A draw-out tube in a clamp's gripping bar is locked by an M12 countersunk screw, which pulls a nut plate against the tube's wall from inside. This piece seats the screw's 90° head, 26.9 mm across, on the outside of the bar. There the steel has a recess 44 mm wide and 3 mm deep with a 13.5 mm hole, and only 3.35 mm of metal is left under it. Nothing may stand more than 15 mm proud of the bar's back, and the head must not stick out where it could catch. Drivers loosen and tighten it outdoors, in brick dust. Annual quantity: 160.

A countersink for this screw is about 7 mm deep, and the bar's wall has only 3.35 mm left. So the head gets its own seat: a disc turned from S355 bar, 38 mm in diameter and 11 mm thick. The countersink opens to 27.4 mm, which sinks the head just below the face, and 4 mm of plain 13.5 mm bore remains under it.

The disc spreads the screw's pull over about 990 mm² of the thin wall. It has at least 3 mm of room all round in the recess, so grit doesn't jam it and the screw can find its centre. It stands 8 mm proud of the bar, about half of what is allowed, and its outer edge has a 1 mm chamfer for the hand. It is painted.

CAD program (FreeCAD, mm):

```python
"""Lock disc."""

import FreeCAD as App
import Part
from FreeCAD import Vector

M12_CLEAR = 13.5
DISC_D, DISC_H, DISC_SINK = 38, 11, 27.4


def half_section(*points):
    """Half of a turned piece, as (radius, height) points."""
    corners = [Vector(r, 0, z) for r, z in points]
    return Part.Face(Part.makePolygon(corners + corners[:1]))


disc = half_section(
    (M12_CLEAR / 2, 0),
    (DISC_D / 2, 0),
    (DISC_D / 2, DISC_H - 1),
    (DISC_D / 2 - 1, DISC_H),
    (DISC_SINK / 2, DISC_H),
    (M12_CLEAR / 2, DISC_H - (DISC_SINK - M12_CLEAR) / 2),
).revolve(Vector(0, 0, 0), Vector(0, 0, 1), 360)

result = disc
Part.show(result)
```
